We need the crown of an outdoor robot's roof, one for each of 20 machines a year, to shed rain and cover a hole of 324 × 340 mm. It stands on a flat ASA ledge around that hole, whose outline is 428 mm wide and 510 mm long with bowed sides and round corners, and a vertical mast of 68 mm passes through it 67 mm ahead of the middle, where a separate collar covers the gap out to about 43 mm from the mast's axis. Aerials begin about 85 mm above the ledge, so it should stay below 60 mm, and it must bear sun, washing down and a leaning hand.

Water must run off everywhere, so the lid is a shallow dome without a rim. It rises 30 mm, steepest at its edge and nearly flat at the top, and its outline shrinks all the way up. That also lets it leave a simple mould. Only the topmost 68 × 82 mm is level: drops stay there until they dry, but with no rim round it no pool builds up.

At 20 a year I vacuum form it from ASA, which stands sunlight and matches the ledge it is glued to. The wall is 2.9 mm. Because the dome meets the ledge at a low angle of about 25°, that wall makes a foot some 7 mm wide, enough for a continuous line of glue with no screws through the lid.

The mast's hole is cut on the router afterwards at 70 mm. That leaves 1 mm all round for errors between roof and mast, well inside what the collar covers.

CAD program (FreeCAD, mm):

```python
"""Roof lid. z is the height above the ground, and the ledge lies at z = 680; x and y start from the middle of the roof, with the front toward -y. The cabin is the robot's body below the roof."""

import math
import FreeCAD as App
import Part
from FreeCAD import Vector

CABIN = (256, 297)  # half width and half length at the top
CABIN_CORNER = (114, 166, 124)  # centre and radius
BEDDING = 0.2  # of glue or sealant, on the free side of a formed sheet
LID_WALL = 2.9
BORDER = (-10, -40, 680)  # the frame whose top is the ledge: size at its foot and at its top, beyond the cabin's; height of its top
LID_SECTIONS = [(BORDER[2] + BEDDING / 2, 1, 25), (692, 0.86, 16), (702, 0.64, 9), (708, 0.4, 4), (710.5, 0.16, 0)]  # height, size, slope
MAST_Y = -67
MAST = (52, 68, 789)  # bore, diameter, top
SIDES = (-1, 1)  # right, left; front, rear


CABIN_BOWS = tuple(2 * math.atan2(CABIN[i] - CABIN_CORNER[2] - CABIN_CORNER[i], CABIN_CORNER[1 - i]) for i in (1, 0))  # half the arc of an end, and of a flank


def cabin_plan(grow):
    """The cabin from above: bowed ends and flanks, tangent to four round corners."""
    (half_x, half_y), (x, y, r) = CABIN, CABIN_CORNER
    end, flank = CABIN_BOWS
    r += grow
    a, b = (x + r * math.sin(end), y + r * math.cos(end)), (x + r * math.cos(flank), y + r * math.sin(flank))
    middle = (math.pi / 2 - end + flank) / 2
    m = (x + r * math.cos(middle), y + r * math.sin(middle))
    edges = []
    for i in SIDES:
        flank_start, flank_end = Vector(i * b[0], -i * b[1], 0), Vector(i * b[0], i * b[1], 0)
        end_start, end_end = Vector(i * a[0], i * a[1], 0), Vector(-i * a[0], i * a[1], 0)
        edges.append(Part.Arc(flank_start, Vector(i * (half_x + grow), 0, 0), flank_end).toShape())
        edges.append(Part.Arc(flank_end, Vector(i * m[0], i * m[1], 0), end_start).toShape())
        edges.append(Part.Arc(end_start, Vector(0, i * (half_y + grow), 0), end_end).toShape())
        edges.append(Part.Arc(end_end, Vector(-i * m[0], i * m[1], 0), Vector(-i * b[0], i * b[1], 0)).toShape())
    return Part.Wire(edges)


def lid_skin(depth=0.0):
    sections = []
    for z, size, slope in LID_SECTIONS:
        plan = cabin_plan(BORDER[1] - 2)
        plan.scale(size)
        plan.translate(Vector(0, 0, z - depth / math.cos(math.radians(slope))))
        sections.append(plan)
    return Part.makeLoft(sections, True, False, False, 8)


lid = lid_skin().cut(lid_skin(LID_WALL))
lid = lid.cut(Part.makeCylinder((MAST[1] + 2) / 2, MAST[2] - BORDER[2], Vector(0, MAST_Y, BORDER[2])))

result = lid
Part.show(result)
```
